- Carries a servo motor's brake, rear bearing and power connector. 20,000 a year, IP64.
- Datum: front joint face and shaft axis; x sideways, y up, depths rearward.
- Front: enters a 64 H6 bore, free for 6.5 mm, sealed. Four M4 x 60 screws at (31.5, 16.5) and its quarter turns must reach 6.5 mm past the joint.
- Inside: a 58.2 mm board reaches 4.6 mm deep, and the feet of a lead guard on it, just as far out, 8.2 mm.
- Bearing 32 x 10 mm, from 48 to 58 mm deep; 78 N radial, 90 N axial.
- Brake, 48 mm across, centres on the bearing's outer ring and clamps it. Three M3 screws at radius 21 mm (60, 180, 300°), a 3 mm pin at radius 21.5 (270°).
- Rear: face 61 mm deep, 27 mm bore for a pilot, three M3 screws at radius 24 (0, 120, 240°). Sensor leads pass at radius 24.4, 150°.
- Connector: 28 mm square base, 40 mm above the axis at x = 16, 17 mm deep; M3 screws 22.6 mm apart. An M3 earth screw below it.

The connector seat makes the top much heavier than the other walls. I choose gravity die casting in A356, with the seats, joint faces and pad machined.

- The front pilot is 63.93 mm across and 5 mm long, so it stops 1.5 mm short of the end of its free bore. A groove in it takes the O-ring.
- The brake chamber tapers by 1.5° and is still about 54 mm wide at its floor, which leaves room for leads beside the brake.
- The bearing seat starts 51 mm deep. The ring therefore stands 3 mm proud, and the brake can centre on it. A 3 mm shoulder with a 27 mm bore backs the ring and also takes the rear pilot.
- Recesses 7.5 mm deep put the M4 heads 53.5 mm behind the joint, so a 60 mm screw enters 6.5 mm.
- The connector opening has a ledge 31 mm above the axis for the earth screw.

The model, in build123d:

```python
"""Middle housing. z = 0 is the front joint face and Z points forward, so depths are negative; X is to the right, seen from the front.
MIDDLE_Z, REAR_BEARING_Z and the second number of POWER_AT count from the motor's mounting face, 75.5 mm further forward."""

import math
from functools import cache
from build123d import *

HALF = 36                       # shaft height, half the square
FLAT = 21                       # half the width of each flat
NOTCH_R = 12.5
EDGE_R = 2
DRAFT = 0.6                     # outside of the housings
CORE_DRAFT = 1.5
POCKET_DRAFT = 3.5
POUR_STOCK = 1
PILOT_PLAY = 0.07
LEAD = 0.5                      # lead-in chamfers
FRONT_L = 75.5
MIDDLE_L = 61
PAD_Y = 40                      # receptacle pads above the axis
MIDDLE_Z = -FRONT_L
REAR_BEARING = (12, 32, 10)
SHOULDER_D, SHOULDER_T = 27, 3
REAR_BEARING_Z = MIDDLE_Z - MIDDLE_L + SHOULDER_T + REAR_BEARING[2]
STATOR_D = 64
PILOT_L, PILOT_BORE, MOUTH_Z = 5, 59.2, -9      # bored to clear the board and the feet on it
ORING_GLAND, ORING_GROOVE_W, ORING_Z = 1.2, 2, 2.2      # 20% squeeze
ORING_GROOVE_D = STATOR_D - 2 * ORING_GLAND
TIE_AT = (31.5, 16.5)
TIE_SEAT_Z = -53.5
TIE_RECESS = (27.5, 10.5, 4)    # its two walls from the axis, and its radius
BLOCK_X, BLOCK_L, BLOCK_H = 33, 33, 8
BEARING_PROUD = 3               # the rear bearing stands out of its seat and centres the brake
FLOOR_Z = REAR_BEARING_Z - BEARING_PROUD - MIDDLE_Z
POCKET_R, POCKET_D, POCKET_DEPTH = 23, 8, 6.5
WINDOW_R, WINDOW_ANGLE = 24.4, 150      # the sensor's leads pass both end walls here
EARTH_OFF, LEDGE_OFF, LEDGE_Y = 6.5, 2.5, 31
BRAKE_SCREW_R, BRAKE_SCREW_SINK = 21, 4
BRAKE_SCREWS = (60, 180, 300)
BRAKE_PIN_R = 21.5
BRAKE_PIN_ANGLE = 270
REAR_SCREW_R, REAR_SCREWS = 24, (0, 120, 240)
POWER_AT = (16, -92.5)
PORT_D = 22
BASE_W = 28
BASE_SCREWS = 22.6
SCREWS = {2: (3.8, 2, 0.4, 1.6, 2.4), 3: (5.5, 3, 0.5, 2.5, 3.4), 4: (7, 4, 0.7, 3.3, 4.5)}
PAD_THREAD = 6.5
REAR_THREAD = 6.5
EARTH_THREAD = 6
CORNERS = ((1, 1), (-1, 1), (-1, -1), (1, -1))


def tan(degrees):
    return math.tan(math.radians(degrees))


def polar(r, degrees):
    return r * math.cos(math.radians(degrees)), r * math.sin(math.radians(degrees))


def turned_by(point, degrees):
    c, s = polar(1, degrees)
    return point[0] * c - point[1] * s, point[0] * s + point[1] * c


TIES = [turned_by(TIE_AT, 90 * k) for k in range(4)]
PAD_SCREWS = [(sx * BASE_SCREWS / 2, sy * BASE_SCREWS / 2) for sx, sy in CORNERS]


def level(z):
    return Plane.XY.offset(z)


def pad_plane(at, housing_z, y=PAD_Y):
    """A receptacle's pad in its housing: x along the shaft, z up."""
    return Plane(origin=(at[0], y, at[1] - housing_z), x_dir=(0, 0, 1), z_dir=(0, 1, 0))


def half_section(points, plane=Plane.XZ):
    """A closed outline of (radius, z) to revolve; a third number rounds that corner."""
    with BuildSketch(plane) as section:
        with BuildLine():
            Polyline(*[p[:2] for p in points], close=True)
        make_face()
        for x, y, radius in [p for p in points if len(p) == 3]:
            fillet(section.vertices().sort_by_distance((x, y, 0))[0], radius)
    return section.sketch


def discs(plane, d, places=((0, 0),)):
    with BuildSketch(plane) as sketch:
        with Locations(*places):
            Circle(d / 2)
    return sketch.sketch


def cast_spigot(d, z, height, angle, root):
    """A drafted round that rises from the face at z, with a radius at its root."""
    with BuildPart() as spigot:
        rim = d / 2 + root
        revolve(half_section([(0, z - 1), (rim, z - 1), (rim, z), (d / 2, z, root), (d / 2 - height * tan(angle), z + height), (0, z + height)]), Axis.Z)
    return spigot.part


def drilled_depth(size, thread):
    """Full-diameter depth of the tap drill's hole: two pitches past the thread."""
    return thread + 2 * SCREWS[size][2]


@cache
def tapped(size, thread):
    """A blind tapped hole, from z = 0 down, with its drill's point."""
    core, deep = SCREWS[size][3] / 2, drilled_depth(size, thread)
    with BuildPart() as hole:
        revolve(half_section([(0, 0), (size / 2, 0), (size / 2, -thread), (core, -thread), (core, -deep), (0, -deep - core * tan(20))]), Axis.Z)
    return hole.part


def facing_back(z, places):
    """Places on a face that looks rearward."""
    return [Location((x, y, z), (180, 0, 0)) for x, y in places]


def cross(plane, top=HALF, inset=0, notches=CORNERS):
    """The body's section: a square with a round notch in its corners."""
    with BuildSketch(plane) as sketch:
        with Locations((0, (top - HALF) / 2)):
            Rectangle(2 * (HALF - inset), top + HALF - 2 * inset)
        with Locations(*[(sx * (FLAT - inset + HALF / 2), sy * (FLAT - inset + HALF / 2)) for sx, sy in notches]):
            RectangleRounded(HALF, HALF, NOTCH_R + inset, mode=Mode.SUBTRACT)
        rim = [v for v in sketch.vertices() if abs(v.X) > HALF - inset - 0.01 or v.Y > top - inset - 0.01 or v.Y < inset - HALF + 0.01]
        fillet(rim, max(EDGE_R - inset, 1))
    return sketch.sketch


def drafted(sketch, plane, first, last, angle):
    """A sketch on plane drawn from first to last along the normal; it has its true size on the plane and narrows by angle toward last."""
    way = plane.z_dir * math.copysign(1, last - first)
    with BuildPart() as prism:
        extrude(sketch.moved(Pos(plane.z_dir * first)), amount=abs(last - first), dir=way)
        draft([f for f in prism.faces() if abs(f.normal_at().dot(way)) < 0.01], Plane(plane.origin, z_dir=way), angle)
    return prism.part


def drafted_body(length, front=0, **shape):
    return drafted(cross(Plane.XY, **shape), Plane.XY, front, -length, DRAFT)


def receptacle_pad(at, housing_z):
    """A level seat for a receptacle on the drafted top, with its stock."""
    plane = pad_plane(at, housing_z)
    with BuildSketch(plane) as seat:
        RectangleRounded(BASE_W + 0.4, BASE_W + 0.4, EDGE_R)
    return drafted(seat.sketch, plane, -1, POUR_STOCK, 10)


@cache
def power_port():
    """The opening under the power receptacle, with a ledge for the earth screw."""
    with BuildPart() as port:
        seat = pad_plane(POWER_AT, MIDDLE_Z, PAD_Y + 1)
        extrude(discs(seat, PORT_D + 0.1), amount=-(PAD_Y + 1 - LEDGE_Y), taper=2.5)
        ledge = pad_plane(POWER_AT, MIDDLE_Z, LEDGE_Y)
        with BuildSketch(ledge, mode=Mode.PRIVATE) as passage:
            Circle(PORT_D / 2 - 1)
            with Locations((0, LEDGE_OFF)):
                Rectangle(PORT_D, PORT_D, align=(Align.CENTER, Align.MIN), mode=Mode.SUBTRACT)
            fillet(passage.vertices().filter_by(lambda v: v.Y > 1), 2)
        add(drafted(passage.sketch, ledge, 0, -12, POCKET_DRAFT))
    return port.part


@cache
def middle_casting():
    end_z, mouth, room_r = -MIDDLE_L - POUR_STOCK, PILOT_L + POUR_STOCK, PILOT_BORE / 2 - POUR_STOCK
    bearing_r, shoulder_r, shoulder_z = REAR_BEARING[1] / 2 - POUR_STOCK, SHOULDER_D / 2 - POUR_STOCK, -MIDDLE_L + SHOULDER_T + POUR_STOCK
    with BuildPart() as casting:
        add(drafted_body(-end_z, POUR_STOCK, top=PAD_Y))
        # block that carries the power receptacle; its far side falls back into the notch
        block = [(0, FLAT - 4), (FLAT + 3, FLAT - 4), (BLOCK_X, PAD_Y - BLOCK_H, EDGE_R), (BLOCK_X, PAD_Y, EDGE_R), (0, PAD_Y)]
        add(drafted(half_section(block, Plane.XY), Plane.XY, POUR_STOCK, -BLOCK_L, DRAFT))
        add(receptacle_pad(POWER_AT, MIDDLE_Z))
        add(cast_spigot(STATOR_D + 2.4 * POUR_STOCK, POUR_STOCK, PILOT_L, 2.5, 1.5))
        # room for brake and bearing
        room = half_section([(0, mouth), (room_r, mouth), (room_r - (mouth - FLOOR_Z) * tan(CORE_DRAFT), FLOOR_Z, 1.5), (bearing_r, FLOOR_Z),
                             (bearing_r - 0.3, shoulder_z, 0.8), (shoulder_r - 0.3, shoulder_z), (shoulder_r, end_z), (0, end_z)])
        revolve(room, Axis.Z, mode=Mode.SUBTRACT)
        add(power_port(), mode=Mode.SUBTRACT)
        # recesses for the heads of the housing screws
        wall, side, radius = TIE_RECESS
        with BuildSketch(level(TIE_SEAT_Z), mode=Mode.PRIVATE) as recesses:
            with PolarLocations(0, 4):
                with Locations((wall + 10, side + 8)):
                    RectangleRounded(20, 16, radius)
        for recess in recesses.sketch.faces():
            add(drafted(recess, level(TIE_SEAT_Z), 0, end_z - TIE_SEAT_Z, -POCKET_DRAFT), mode=Mode.SUBTRACT)
        # cored pockets, the window and seats for the brake screws in the end wall
        extrude(discs(level(end_z), POCKET_D, [polar(POCKET_R, a) for a in range(30, 360, 60) if a != WINDOW_ANGLE]), amount=POCKET_DEPTH + POUR_STOCK, taper=POCKET_DRAFT, mode=Mode.SUBTRACT)
        extrude(discs(level(end_z), POCKET_D - 1, [polar(WINDOW_R, WINDOW_ANGLE)]), amount=FLOOR_Z - end_z + 1.5, taper=POCKET_DRAFT, mode=Mode.SUBTRACT)
        extrude(discs(level(end_z), POCKET_D, [polar(BRAKE_SCREW_R, a) for a in BRAKE_SCREWS]), amount=BRAKE_SCREW_SINK + POUR_STOCK, taper=5, mode=Mode.SUBTRACT)
    return casting.part


EDGE = 0.3                      # chamfer at the rear of the 27 mm bore

far, pilot_r, bearing_r, shoulder_r, shoulder_z = 2 * HALF, (STATOR_D - PILOT_PLAY) / 2, REAR_BEARING[1] / 2, SHOULDER_D / 2, -MIDDLE_L + SHOULDER_T
groove = (ORING_Z - ORING_GROOVE_W / 2, ORING_Z + ORING_GROOVE_W / 2)
with BuildPart() as housing:
    add(middle_casting())
    # joint face and pilot with its O-ring groove
    revolve(half_section([(far, 0), (pilot_r, 0), (pilot_r, groove[0]), (ORING_GROOVE_D / 2, groove[0]), (ORING_GROOVE_D / 2, groove[1]), (pilot_r, groove[1]),
                          (pilot_r, PILOT_L - LEAD), (pilot_r - LEAD, PILOT_L), (PILOT_BORE / 2 + LEAD, PILOT_L), (PILOT_BORE / 2, PILOT_L - LEAD), (PILOT_BORE / 2, MOUTH_Z),
                          (0, MOUTH_Z), (0, PILOT_L + 2), (far, PILOT_L + 2)]), Axis.Z, mode=Mode.SUBTRACT)
    # bearing seat, pilot bore for the rear housing and rear face
    revolve(half_section([(0, FLOOR_Z), (bearing_r + LEAD, FLOOR_Z), (bearing_r, FLOOR_Z - LEAD), (bearing_r, shoulder_z), (shoulder_r, shoulder_z), (shoulder_r, EDGE - MIDDLE_L),
                          (shoulder_r + EDGE, -MIDDLE_L), (far, -MIDDLE_L), (far, -MIDDLE_L - 2), (0, -MIDDLE_L - 2)]), Axis.Z, mode=Mode.SUBTRACT)
    seat = pad_plane(POWER_AT, MIDDLE_Z)
    extrude(discs(seat, 2 * BASE_W), amount=2, mode=Mode.SUBTRACT)
    with Locations(*[seat.location * Pos(*p) for p in PAD_SCREWS]):
        add(tapped(3, PAD_THREAD), mode=Mode.SUBTRACT)
    with Locations(pad_plane(POWER_AT, MIDDLE_Z, LEDGE_Y).location * Pos(0, EARTH_OFF)):
        add(tapped(3, EARTH_THREAD), mode=Mode.SUBTRACT)
    extrude(discs(level(0), SCREWS[4][4], TIES), amount=TIE_SEAT_Z, mode=Mode.SUBTRACT)
    brake_holes = [polar(BRAKE_SCREW_R, a) for a in BRAKE_SCREWS] + [polar(BRAKE_PIN_R, BRAKE_PIN_ANGLE)]
    extrude(discs(level(FLOOR_Z), SCREWS[3][4], brake_holes), amount=-MIDDLE_L - FLOOR_Z, mode=Mode.SUBTRACT)
    with Locations(*facing_back(-MIDDLE_L, [polar(REAR_SCREW_R, a) for a in REAR_SCREWS])):
        add(tapped(3, REAR_THREAD), mode=Mode.SUBTRACT)

result = housing.part
```
